When the driver of a camera dolly sets the radio down, its tray must stand on grass or concrete at 30° without tipping. This calls for a support under each side, 24 a year. With y measured up the tray's top face from a line 2 mm up from the middle of its front edge, and z square to it, that line is 50 mm above ground and the sheet is 2 thick. M4 screws come down through it at y 62 and 172. The radio weighs 1 kg, with its middle near y 160, z −15, and hands may press on its sticks, at y 195, with 50 N. It gets wet and is thrown in a van.

The load is small and the shape is flat, so the leg is printed in PETG, lying on its side. It is 14 thick and needs no support material.

Its top edge lies under the tray from y 40 to 195. Its lower edge is cut at 30° and rests on the ground for about 145 mm between its rounded corners. Measured level from the line where y is 0, that foot reaches from 104 to 249 mm, and the radio's middle is at about 146. The radio's middle and a push straight down on its sticks, at about 160, are therefore well inside the foot, and a long edge does not sink into grass as a point would.

A push along the sticks, square to the tray, sets how far back the foot must reach. With the lower back corner at y 145, it would pass 53 mm beyond the foot's back end, and 50 N would tip the tray back with 2.7 N m, while the radio's weight would hold it with only about 0.5. The corner is therefore at y 195, and the back edge stands square to the tray. The push passes only 4.5 mm beyond the foot, where the corner is rounded, so it tips with 0.2 N m, and the radio holds with 1.0.

A window leaves a frame and saves material. The bar along the top is 18 deep, so the 5 mm holes, 11 deep for M4 brass inserts, keep 7 mm of plastic below them. Rounded corners help it survive the van.

The part in FreeCAD (millimetres):

```python
"""Tray leg."""

import math
import FreeCAD as App
import Part
from FreeCAD import Vector

SHEET_T = 2
TRAY_LIP_H, TRAY_SLOPE = 50, 30
LEG_T = 14
LEG_SCREW_Y = (62, 172)
LEG_Y = (40, 195)
LEG_TOE = 64


def plate(points, radius):
    """A plate as thick as the leg through corners (y, z), rounded by radius."""
    corners = [Vector(-LEG_T / 2, y, z) for y, z in points]
    face = Part.Face(Part.makePolygon(corners + corners[:1]))
    solid = face.extrude(Vector(LEG_T, 0, 0))
    return solid.makeFillet(radius, [e for e in solid.Edges if e.BoundBox.XLength > LEG_T / 2])


def make_tray_leg():
    """Its back edge is square to the tray, so that a push along the radio's sticks does not tip it."""
    slope = math.radians(TRAY_SLOPE)
    ground = lambda y: -(TRAY_LIP_H + y * math.sin(slope)) / math.cos(slope)
    leg = plate([(LEG_Y[0], -SHEET_T), (LEG_Y[1], -SHEET_T), (LEG_Y[1], ground(LEG_Y[1])), (LEG_TOE, ground(LEG_TOE))], 3)
    leg = leg.cut(plate([(60, -20), (174, -20), (174, ground(174) + 18), (79, ground(79) + 16)], 8))
    for y in LEG_SCREW_Y:
        leg = leg.cut(Part.makeCylinder(5 / 2, 11, Vector(0, y, -SHEET_T), Vector(0, 0, -1)))
    return leg


result = make_tray_leg()
Part.show(result)
```
